This part closes the lower end of a robot's aluminium arm stage. A second stage slides behind the first on a belt; if the belt breaks, it falls and must be caught here.

From the first stage's centre, x to the rear, y sideways:
- The first stage offers end faces for threads: side walls at y ±70, and two 16 mm wings at y ±87 from x 15 to 130.
- The second stage passes at y ±75, from x 48 rearwards.
- Its catch lands on an upright absorber, M45 x 1.5, 195 mm long with 58 mm ring nuts, at x 157, y 112: 32 kN downwards.
- An air cylinder's rod pulls up with 2.3 kN at x 30, y 200.
- A 25 mm buffer pillar stands at x 85, y 130.
- Two M8 screws at x 0, y ±51 tension a belt pulley above.
- Stay within y ±245. 30 a year.

The falling stage decides everything. Its 32 kN acts beside the wing, 35 mm behind the last screw. There the plate is 80 mm wide, 71 without the screw hole, so at 20 mm thickness it sees 32,000 x 35 / (71 x 20² / 6) = 237 MPa. S235 would yield; S355 holds.

The force pulls the plate off the stage. Three M8 screws in each wing, at x 92, 107 and 122, stand as close to the absorber as the wing allows. Those on the loaded side take about 17 kN each, which calls for class 12.9. Four M6 screws hold the front.

The absorber stands in a plain 45.5 mm bore between its two ring nuts, so the plate needs no large thread.

A throat 158 mm wide, open to the rear, lets the second stage through with 4 mm on each side. The outline reaches out where rod, pillar and absorber need it, and in front to x -60, where it lies under the cap over the belt pulley. It is laser-cut, then drilled in a jig.

The model, in CadQuery:

```python
"""Foot plate, drawn from the first stage's centre; its top, at z 20, lies against the stage.

The solid has the absorber's bore but no screw holes. These are drilled through in the jig (x, y):
6.6 mm at (±19, ±70); 9 mm at (92, ±87), (107, ±87), (122, ±87), (0, ±51) and (85, 130); 13.5 mm at (30, 200).
"""

import cadquery as cq

SAFETY_ABSORBER = dict(d=45, stroke=50, nose=75, length=195, seat=105)
ABSORBER_PLAY = 0.5
MID_Y = 375  # with MIDDLE_X, the first stage's centre in the robot's frame
PLATE_T = 20
MIDDLE_X = -585
MIDDLE_D = 60
WING_W = 190
WING_T = 16
CATCH_AT = (-428, MID_Y + 112)


def outline(*corners):
    """A sketch through corners (u, v, radius)."""
    points = [corner[:2] for corner in corners]
    sketch = cq.Sketch().polygon([*points, points[0]])
    for u, v, radius in corners:
        sketch = sketch.reset().vertices(cq.selectors.NearestToPointSelector((u, v, 0))).fillet(radius)
    return sketch.reset()


edge, gap, x, y = MIDDLE_D / 2 + 2, WING_W / 2 - WING_T, CATCH_AT[0] - MIDDLE_X, CATCH_AT[1] - MID_Y
plate = (
    cq.Workplane("XY")
    .placeSketch(outline((-60, -112, 4), (20, -112, 10), (135, -104, 6), (135, -gap, 3), (edge, -gap, 3), (edge, gap, 3), (x + 38, gap, 6), (x + 38, y + 38, 30), (115, 160, 20), (50, 228, 15), (0, 228, 15), (-60, 90, 10)))
    .extrude(PLATE_T)
)
bore = cq.Workplane("XY").center(x, y).circle((SAFETY_ABSORBER["d"] + ABSORBER_PLAY) / 2).extrude(PLATE_T)

result = plate.cut(bore)
```
